Behind the motor of a robot joint, this part holds the rear bearing and guides the brake pin. Datum: its seat in the housing, z toward the brake; angles from the wire side.

- Housing: 107.8 mm bore above the seat, 85 mm bore below it for centring; four M3 studs at radius 49.5, at 45°, 135°, 225° and 315°.
- Bearing: 42 × 7 mm, z = −4.5 to 2.5, sliding; above it a wave spring, 2 mm high.
- Brake pin: 4 mm stem, 6.5 mm long below its collar, at radius 39, 100°, stroke 2.5 mm. Its collar lands at z = 6.5. A stop pushes it sideways with about 1.3 kN for an instant.
- Solenoid: two M2 posts, 7.8 mm to each side of the pin, standing at z = 8.
- Brake star: sweeps radius 36.6 from z = 7 up.
- Wires pass at 0°, beyond radius 46, 26 mm wide, and must not touch the star.
- 6,000 a year.

One casting can hold bearing, pin guide, post seats and wire guard, and at 6,000 a year a die pays. The motor side is turned all over; the brake side stays as cast, apart from its holes.

The disc is 4 mm thick. A short 85 mm step centres it in the housing. A hub carries the bearing and ends in a lip, against which the wave spring pushes.

The pin's guide is a boss that rises to z = 6.5, so the stem sits 4 mm deep in it when lifted and 6.5 mm when thrown, with 0.1 mm of play. In a stop that is 1,300 N / (4 × 6.5) = 50 MPa on average and several times as much at the upper edge, so the hole's wear needs an endurance test. The solenoid's bosses are tapped in the same set-up as the guide.

A notch lets the wires past. Beside it a 2 mm wall, 6.5 mm high, keeps them off the star. Straight walls through the 4 mm disc would drag in the die, so the notch has 2° of draft, which opens it toward the brake by 0.14 mm on each side. At its narrow end, on the motor side, it is 26 mm wide.

The model, in CadQuery:

```python
"""Large bearing carrier. z = 0 is the joint module's origin, 10 mm below the brief's datum."""

import math
import cadquery as cq

sleeve_top = 10  # round the stator
journal, bearing, bearing_h = 15, 21, 7  # motor shaft and its bearings
stator = 42.5  # frameless motor
carrier, carrier_h = 53.5, 4  # rear bearing carrier; the board has its radius
notch = (46, 26)  # wire way past carrier and board: where it starts, its width
preload_h = 2  # fitted height of the wave spring
pin, pin_at = 39, 100  # brake pin
pillar, pillars = 49.5, 4
DRAFT = 1.5
NOTCH_DRAFT = 2  # the wires' notch opens toward the brake
LEAD = 0.4  # lead-in chamfers
GAP = 0.5  # between what turns and what stands
STAR_LIFT = 3
GUARD_T, GUARD_HIGH = 2, 6.5  # wall between the star and the wires
BRAKE_PIN, BRAKE_PLAY, BRAKE_COLLAR, BRAKE_SCREWS = 2, 0.05, 4.5, 7.8
POST_D, POST_STUD, POST_BOSS, POST_BOSS_H = 2, 3, 2.6, 4  # two carry the solenoid, clear of the board
PITCH = 0.4  # of the posts' thread
CLEAR = 3.4  # for the pillars' screws

deck = sleeve_top + carrier_h
rear = deck + GAP - preload_h - bearing_h  # rear bearing
boss_z = deck + STAR_LIFT - GAP  # the brake pin's collar lands here
shoulder = journal + 0.3 * (bearing - journal)  # a bearing's inner ring


def tan(degrees):
    return math.tan(math.radians(degrees))


def polar(r, degrees, z=0):
    return r * math.cos(math.radians(degrees)), r * math.sin(math.radians(degrees)), z


def at_brake(z):
    """Workplane on the brake pin's axis, with x pointing away from the carrier's axis."""
    return cq.Workplane(cq.Plane(origin=polar(pin, pin_at, z), xDir=polar(1, pin_at), normal=(0, 0, 1)))


hub, lip, pilot_z = bearing + 2.5, boss_z - GAP, sleeve_top - 1.2
carrier_outline = [
    (bearing, rear + LEAD), (bearing + LEAD, rear),
    (hub - 0.3, rear), (hub, rear + 0.3), (hub, pilot_z),
    (stator - 0.3, pilot_z), (stator, pilot_z + 0.3), (stator, sleeve_top),
    (carrier, sleeve_top), (carrier - 0.15, deck), (hub, deck), (hub - 1, lip),
    (shoulder + 1.3, lip), (shoulder + 1.2, deck + GAP), (bearing, deck + GAP),
]
part = cq.Workplane("XZ").polyline(carrier_outline).close().revolve(360, (0, 0, 0), (0, 1, 0))

# narrows to the wires' full width at the motor's side
start, wide = notch
grow = carrier_h * tan(NOTCH_DRAFT)
wire_way = cq.Sketch().rect(wide + 2 * grow, wide + 2 * grow).vertices().fillet(3.5 + grow)
part = part.cut(
    cq.Workplane(cq.Plane(origin=(start + wide / 2, 0, deck), xDir=(1, 0, 0), normal=(0, 0, -1)))
    .placeSketch(wire_way)
    .extrude(carrier_h + 1, taper=NOTCH_DRAFT)
)

# guides the brake pin's stem over its whole stroke
guide_h = boss_z - deck
part = part.union(
    at_brake(deck).circle(BRAKE_COLLAR + 0.1).extrude(guide_h, taper=math.degrees(math.atan(0.3 / guide_h)))
)

# tapped in one set-up with the guide, so that the solenoid stands within 0.2 of it
posts = [(0, -BRAKE_SCREWS), (0, BRAKE_SCREWS)]
for post in posts:
    part = part.union(
        at_brake(deck)
        .pushPoints([post])
        .circle(POST_BOSS + POST_BOSS_H * tan(2 * DRAFT))
        .extrude(POST_BOSS_H, taper=2 * DRAFT)
    )
part = part.union(
    at_brake(deck).rect(1.5 * GUARD_T, 2 * BRAKE_SCREWS).extrude(POST_BOSS_H / 2, taper=2 * DRAFT)
)

part = part.union(
    cq.Workplane("XY", origin=(start - 0.3 - GUARD_T / 2, 0, deck))
    .slot2D(wide, GUARD_T, 90)
    .extrude(GUARD_HIGH, taper=2 * DRAFT)
)

part = part.copyWorkplane(at_brake(boss_z)).pushPoints([(0, 0)]).hole(2 * (BRAKE_PIN + BRAKE_PLAY))
part = (
    part.copyWorkplane(cq.Workplane("XY", origin=(0, 0, deck)))
    .polarArray(pillar, 45, 360, pillars)
    .hole(CLEAR)
)
part = (
    part.copyWorkplane(at_brake(deck + POST_BOSS_H))
    .pushPoints(posts)
    .cboreHole(POST_D - PITCH, POST_D, POST_STUD + 1, POST_STUD + 1 + 3 * PITCH)
)

result = part
```
